- Rear half of the hollow body of a toy figure that children draw on and wipe clean. 200,000 a year.
- Datum: table z = 0, figure's middle x = 0, seam with the front half y = 0, rear positive. Stay within y = 60 mm.
- Front half: same outline at the seam, arms reaching x = ±132, trunk 104 wide. Its tongue lies 1.05 to 1.95 mm inside the skin and is 1.2 high plus a 0.3 weld ridge. Six 3 mm posts enter 4 mm, at (x, z) = (±123, 107), (±45, 88), (±81, 43).
- Head: 125 mm across, 110 high, centre z = 195. Neck 50 mm across; flange 58 across, at z = 135, 2 thick at the neck and 1.8 at its edge (each face slopes 1.5°), with a 1.7 mm notch at the rear. It must not turn or come out.
- Soles: meet the feet at z = 4, centred on x = ±60, 82 wide, reaching y = 44.3. Screws 2.6 x 8 at x = ±36 and ±84, y = 26, seated at z = 4.5; sole wells end at z = 6. A lip on each sole enters the foot, 2.5 to 3.8 mm inside the skin, and also ends at z = 6.
- A 0.9 m fall puts about 300 N on the neck flange.

Ink must find no crack, so this half is made to be welded: injection-moulded ABS, 2 mm thick, with a rebate that leaves 0.1 mm of play round the tongue. The weld closes only the seam: the head stands 0.2 mm clear of its seat, and ink would get in there. So that gap is filled all round with bodied ABS cement once the body is welded; the head is ABS too. Tape on both sides keeps the solvent off the skin, and a second run makes up for what the first shrinks as it dries. In a fall this ring takes load as well: 300 N over at least 200 x 2 mm is 0.75 MPa on average, little for such a joint, but the drop test must also show it uncracked. Everything inside runs square to the seam, so it leaves the mould in one pull. The exceptions are the four screw bosses, which point down; a slide in each foot forms them. They are 5.5 mm across and start at z = 6, on the sole's wells, so the screws reach 6.5 mm into them. Two ribs tie each boss to the rear wall.

Six sockets with 3.4 mm bores locate the posts, each with a rib to the wall.

The neck's flange lies between a rib and a shelf 60 mm wide, with 0.1 mm of play on each face, and a 1.1 mm web in its notch stops it turning. A bare shelf would have to carry the fall by itself, so eight 1 mm gussets tie it to the wall and reach up under the head. I estimate 29 to 34 MPa there against 40 MPa for ABS, so the drop test decides.

The model, in CadQuery:

```python
"""Rear shell."""

import math
import cadquery as cq

WALL, RIB, DRAFT = 2, 1.1, 0.5
LIP_HIGH = 1.2
SEAM_PLAY = 0.1
POST_D, POST_RIB, POST_OUT, POST_PLAY, SOCKET_WALL = 3, 1, 4, 0.4, 0.9  # cross posts and their sockets
LEAD_IN = 0.3
HEIGHT, HEAD_D, HEAD_HIGH, HEAD_FULL = 250, 125, 110, 2.12
HEAD_Z = HEIGHT - HEAD_HIGH / 2
FOOT_X, FOOT_WIDE, SOLE_TOP = 60, 82, 4
TRUNK_SIDE = [(16, 171), (34, 154), (46, 133), (51, 112), (52, 92), (51, 74), (42, 58), (24, 48)]
TRUNK = [*TRUNK_SIDE, (0, 45), *((-x, z) for x, z in reversed(TRUNK_SIDE))]
ARM = [(18, 154), (50, 155), (77, 153), (102, 145), (122, 132), (132, 114), (125, 96), (107, 88), (91, 90), (80, 101), (66, 109), (46, 111), (18, 109)]
LEG = [(102, -12), (FOOT_X + FOOT_WIDE / 2, SOLE_TOP), (99, 21), (92, 39), (80, 54), (61, 65), (41, 72), (25, 71),
       (23, 59), (26, 47), (25, 36), (22, 26), (20, 15), (FOOT_X - FOOT_WIDE / 2, SOLE_TOP), (18, -12)]
TRUNK_SECTION = (0.84, 0.84, 2.1)
ARM_SECTION = (1.08, 1.08, 2)
LEG_SECTION = (1.22, 1.08, 2.6)
ARMPIT_R, HIP_R = 13, 13
NECK_R, NECK_TOP, NECK_PLAY, NECK_RIB_ARC, NECK_RIB_WIDE = 25, HEAD_Z - 40, 0.1, 70, 16
FLANGE_Z = 135
FLANGE_T = 2
FLANGE_TAPER = 1.5
SHELF_WIDE, SHELF_FROM, GUSSETS, GUSSET_PITCH, GUSSET_T = 60, 8, 8, 8, 1  # the shelf over the flange, from so far off the seam to the wall
POST_DEEP = 34
BODY_TIE = 14
BODY_POSTS = [(123, 107, -20), (45, 88, 0), (81, 43, 38)]  # x, z, and the way of the rib to the wall
SOLE_LIP_TOP = 6
SOLE_SCREWS = [(-24, 26), (24, 26)]
SOLE_SCREW = (2.6, 8)
SOLE_PILOT = 2.1
WELL_SEAT = 4.5
WELL_TOP = 6
BOSS_D, BOSS_TOP, BOSS_SLOPE, BOSS_Y, BOSS_RIB_PITCH = 5.5, 15.5, 3, 30, 3.8


def tan(degrees):
    return math.tan(math.radians(degrees))


def oval(plane, half, front, back, full):
    """A smooth closed curve: half to each side along the plane's x, front and back along its y."""
    points = []
    for angle in range(90, 450, 15):
        c, s = math.cos(math.radians(angle)), math.sin(math.radians(angle))
        r = (abs(c) ** full + abs(s) ** full) ** (-1 / full)
        points.append(plane.toWorldCoords((half * r * c, (back if s > 0 else front) * r * s)))
    edge = cq.Edge.makeSpline(points, periodic=True, parameters=list(range(len(points) + 1)))
    return cq.Wire.assembleEdges([edge])


def share_at(line, point):
    """The share of the line's length at which it passes the point, somewhere past its middle."""
    low, high = 0.4, 0.8
    for _ in range(50):
        share = (low + high) / 2
        if (point - line.positionAt(share)).dot(line.tangentAt(share)) > 0:
            low = share
        else:
            high = share
    return (low + high) / 2


def limb(outline, shape, inset, count=22):
    """A loft through ovals that span the outline from root to tip, inset under the skin."""
    front, back, full = shape
    points, rear = [cq.Vector(x, 0, z) for x, z in outline], cq.Vector(0, 1, 0)
    line, end = cq.Edge.makeSpline(points), points[len(points) // 2]
    tip = share_at(line, end)
    inward = rear * math.copysign(inset, line.tangentAt(tip).cross(rear).dot(points[0] + points[-1] - end * 2))
    sections = []
    for k in range(count + 1):
        share = 0.988 * k / count
        sides = (tip * share, 1 - (1 - tip) * share)
        skin_half = (line.positionAt(sides[0]) - line.positionAt(sides[1])).Length / 2
        a, b = (line.positionAt(u) + line.tangentAt(u).cross(inward) for u in sides)
        half = (a - b).Length / 2
        plane = cq.Plane((a + b) * 0.5, a - b, (a - b).cross(rear))
        sections.append(oval(plane, half, half + (front - 1) * skin_half, half + (back - 1) * skin_half, full))
    return cq.Solid.makeLoft(sections)


def turned(profile, arc=360):
    """A profile of (r, z) turned about z, evenly to both sides of +x."""
    return (
        cq.Workplane("XZ")
        .polyline(profile)
        .close()
        .revolve(arc, (0, 0, 0), (0, 1, 0))
        .rotate((0, 0, 0), (0, 0, 1), -arc / 2)
    )


def drafted(d, low, high, draft=DRAFT):
    """A round pin that is d across at low and narrows toward high."""
    return turned([(0, low), (d / 2, low), (d / 2 - abs(high - low) * tan(draft), high), (0, high)])


def flared(plane, origin, wide, high, length):
    """A bar with a rectangular section, centred on the origin, that widens along its length by the draft."""
    more = 2 * length * tan(DRAFT)
    return (
        cq.Workplane(plane, origin=origin)
        .rect(wide, high)
        .workplane(offset=length)
        .rect(wide + more, high + more)
        .loft()
    )


def body_skin(inset):
    body = cq.Workplane(obj=limb(TRUNK, TRUNK_SECTION, inset))
    for outline, shape, blend in ((ARM, ARM_SECTION, ARMPIT_R), (LEG, LEG_SECTION, HIP_R)):
        before, left = body.val(), limb(outline, shape, inset)
        right = left.mirror("YZ")
        old = cq.Compound.makeCompound([e for part in (before, left, right) for e in part.Edges()])
        body = body.union(left).union(right)
        # only the edges where the limbs meet the trunk
        joints = [
            e for e in body.edges().vals()
            if cq.Vertex.makeVertex(*e.positionAt(0.5).toTuple()).distance(old) > 0.01
        ]
        body = body.newObject(joints).fillet(blend + inset)
    return body


def head_skin(inset):
    radius = HEAD_D / 2 - inset
    plane = cq.Plane((0, 0, HEAD_Z), (0, 0, 1), (0, 1, 0))
    outline = cq.Face.makeFromWires(oval(plane, HEAD_HIGH / 2 - inset, radius, radius, HEAD_FULL))
    side = cq.Solid.makeBox(HEAD_D, 2, 2 * HEAD_HIGH, cq.Vector(-HEAD_D, -1, HEAD_Z - HEAD_HIGH))
    half = outline.intersect(side).Faces()[0]
    return cq.Solid.revolve(half, 360, cq.Vector(0, 0, 0), cq.Vector(0, 0, 1))


def rebate():
    seam = cq.Face.makePlane(3 * HEIGHT, 3 * HEIGHT, cq.Vector(0, 0, 0), cq.Vector(0, 1, 0))
    seam_face = body_skin((WALL - SEAM_PLAY) / 2).val().intersect(seam).Faces()[0]
    return cq.Solid.extrudeLinear(seam_face, cq.Vector(0, LIP_HIGH, 0))


def socket(deep, tie):
    """A socket above z = 0, with a rib of length tie along +x."""
    r = (POST_D + POST_PLAY) / 2 + SOCKET_WALL
    return (
        drafted(2 * r, 0, deep, -DRAFT)
        .union(flared("XY", (tie / 2, 0, POST_OUT), tie, POST_RIB, deep - POST_OUT))
        .cut(drafted(POST_D + POST_PLAY, 0, deep))
    )


def on_seam(x, z, way):
    along = (math.cos(math.radians(way)), 0, math.sin(math.radians(way)))
    return cq.Location(cq.Plane((x, 0, z), along, (0, 1, 0)))


BODY_POST_PLACES = [place for x, z, way in BODY_POSTS for place in (on_seam(x, z, way), on_seam(-x, z, 180 - way))]


def on_flange(r, side, play=0):
    """A point (r, z) on the flange's upper (1) or lower (-1) face; it thins toward its edge."""
    return r, FLANGE_Z + side * (FLANGE_T / 2 + play - (r - NECK_R) * tan(FLANGE_TAPER))


def neck_ribs():
    """The flange lies on a rib and under a shelf, with a web between them that keys it; they point to +x.
    Gussets tie the shelf to the wall and reach up to the head, which they cradle."""
    inner, outer = NECK_R + 2 * NECK_PLAY, NECK_R + NECK_RIB_WIDE
    under, over = ([on_flange(r, side, NECK_PLAY) for r in (inner, outer)] for side in (-1, 1))
    back, shelf_top = under[0][1] - RIB, over[0][1] + RIB
    ribs = flared("YZ", (SHELF_FROM, 0, shelf_top - RIB), SHELF_WIDE, 2 * RIB, outer - SHELF_FROM)
    gusset_high = NECK_TOP - shelf_top
    for y in ((k - (GUSSETS - 1) / 2) * GUSSET_PITCH for k in range(GUSSETS)):
        start = math.sqrt(max(inner**2 - (abs(y) + GUSSET_T) ** 2, (SHELF_FROM + 1) ** 2))
        middle = shelf_top - RIB / 2 + gusset_high / 2
        ribs = ribs.union(flared("YZ", (start, y, middle), GUSSET_T, gusset_high, outer - start))
    return (
        ribs.intersect(turned([*over, (outer, NECK_TOP + 1), (inner, NECK_TOP + 1)]))
        .union(turned([*under, (outer, back - NECK_RIB_WIDE * tan(2 * DRAFT)), (inner, back)], NECK_RIB_ARC))
        .union(flared("YZ", (NECK_R + 1, 0, FLANGE_Z), RIB, FLANGE_T + RIB, NECK_RIB_WIDE - 2))
    )


def above_bosses(y):
    """The sloping plane on which the foot's slide meets the core, seen from y."""
    return cq.Plane((0, BOSS_Y - y, BOSS_TOP), (1, 0, 0), (0, -tan(BOSS_SLOPE), 1))


def foot_boss():
    """A boss for a sole screw, with the two ribs that tie it to the rear wall."""
    y = SOLE_SCREWS[0][1]
    boss = drafted(BOSS_D, WELL_TOP, BOSS_TOP + 3, -DRAFT)
    for x in (-BOSS_RIB_PITCH / 2, BOSS_RIB_PITCH / 2):
        rib = flared("XY", (x, BODY_TIE / 2, SOLE_LIP_TOP + 1), RIB, BODY_TIE, BOSS_TOP - SOLE_LIP_TOP + 2)
        boss = boss.union(rib)
    return (
        boss.cut(cq.Workplane(above_bosses(y)).rect(100, 100).extrude(20))
        .cut(drafted(SOLE_PILOT + 0.05, WELL_TOP, WELL_SEAT + SOLE_SCREW[1] + 1))
        .cut(drafted(SOLE_SCREW[0] + 0.2, WELL_TOP, WELL_TOP + 2 * LEAD_IN, 35))
    )


def shell_room():
    """The hollow of the body, less what stands in the rear shell."""
    room = body_skin(WALL)
    post_socket = socket(POST_DEEP, BODY_TIE).val()
    for place in BODY_POST_PLACES:
        room = room.cut(cq.Workplane(obj=post_socket.moved(place)))
    room = room.cut(neck_ribs().rotate((0, 0, 0), (0, 0, 1), 90))
    boss = foot_boss()
    for foot in (-FOOT_X, FOOT_X):
        for x, y in SOLE_SCREWS:
            room = room.cut(boss.translate((foot + x, y, 0)))
    return room


def head_seat():
    return head_skin(-2 * NECK_PLAY)  # the gap round the head is filled with ABS cement after the weld


def shell():
    rear_side = (
        cq.Workplane("XY")
        .box(2 * HEIGHT, HEIGHT, HEIGHT, centered=(True, False, False))
        .translate((0, 0, SOLE_TOP))
    )
    return body_skin(0).cut(head_seat()).intersect(rear_side).cut(shell_room())


result = shell().cut(rebate())
```
